A pressure gauge has to be let into the air line of a gripper's clamps, behind a panel. Starting from the face of the mounting plate and the gauge's axis: the line runs vertically 15 mm in front of the plate, with a G1/8 push-in fitting above and one below. The gauge has a G1/8 stud 8 mm long at its back and measures 34 mm from seat to front; its bezel must show through the panel, whose outer face is 61 mm from the plate. Two M4 threads in the plate lie diagonally, 9 mm aside and 10.5 mm up or down: seen from the front, one at upper right and one at lower left. The box is 49 mm wide inside, but the plate's edges are folded 21 mm forward, which leaves 41 mm between them and 33 mm of flat between the bends. The pressure is 7 bar. Twenty are used a year.

Three ports have to meet and the gauge needs a firm seat, so I mill one tee from 6061 and anodise it. A bought tee would leave the gauge hanging on its pipework.

The block is 32 mm wide, 30 mm high and 32.5 mm deep. That depth puts the bezel's front at 66.5 mm, 5.5 mm proud of the panel.

An 8.8 mm hole, the core size for G1/8, runs straight through from top to bottom at 15 mm, so one drill makes the passage and both thread cores. The gauge's port is drilled from the front until the drill's point breaks into the passage.

Two 4.5 mm holes take long M4 screws from the front. They pass 1.9 mm from the threaded ports; at 0.7 MPa the hoop stress in that wall is about 2 MPa.

The model, in CadQuery:

```python
"""Gauge block, lying on its back: z = 0 is the plate's face and z runs forward along the gauge's axis; y is up when it is fitted."""

import cadquery as cq

SIDES = (-1, 1)
CLEAR = {3: 3.4, 4: 4.5, 5: 5.5, 6: 6.6, 8: 9, 10: 11, 12: 13.5}
PORT = 9.73
GAUGE_BLOCK = (32, 30, 32.5)
BLOCK_SCREW_AT = (9, 10.5)
REG_PORT_AT = 15

PORT_CORE, PORT_DEPTH = 8.8, 8

_, high, deep = GAUGE_BLOCK

gauge_port = (
    cq.Workplane("XZ")
    .polyline(
        [
            (0, deep),
            (PORT / 2, deep),
            (PORT / 2, deep - PORT_DEPTH - 2),
            (PORT_CORE / 2, deep - PORT_DEPTH - 2),
            (PORT_CORE / 2, deep - PORT_DEPTH - 4),
            (0, deep - PORT_DEPTH - 4 - 0.3 * PORT_CORE),  # the drill's point opens into the passage
        ]
    )
    .close()
    .revolve(360, (0, 0), (0, 1))
)
passage = cq.Workplane("XZ", origin=(0, 0, REG_PORT_AT)).circle(PORT_CORE / 2).extrude(high / 2, both=True)

block = (
    cq.Workplane("XY")
    .box(*GAUGE_BLOCK, centered=(True, True, False))
    .faces(">Z")
    .workplane(origin=(0, 0, 0))
    .pushPoints([(side * BLOCK_SCREW_AT[0], side * BLOCK_SCREW_AT[1]) for side in SIDES])
    .hole(CLEAR[4])
    .cut(passage)
    .cut(gauge_port)
)
for side in SIDES:
    block = block.cut(
        cq.Workplane("XZ", origin=(0, side * high / 2, REG_PORT_AT)).circle(PORT / 2).extrude(side * PORT_DEPTH)
    )

result = block
```
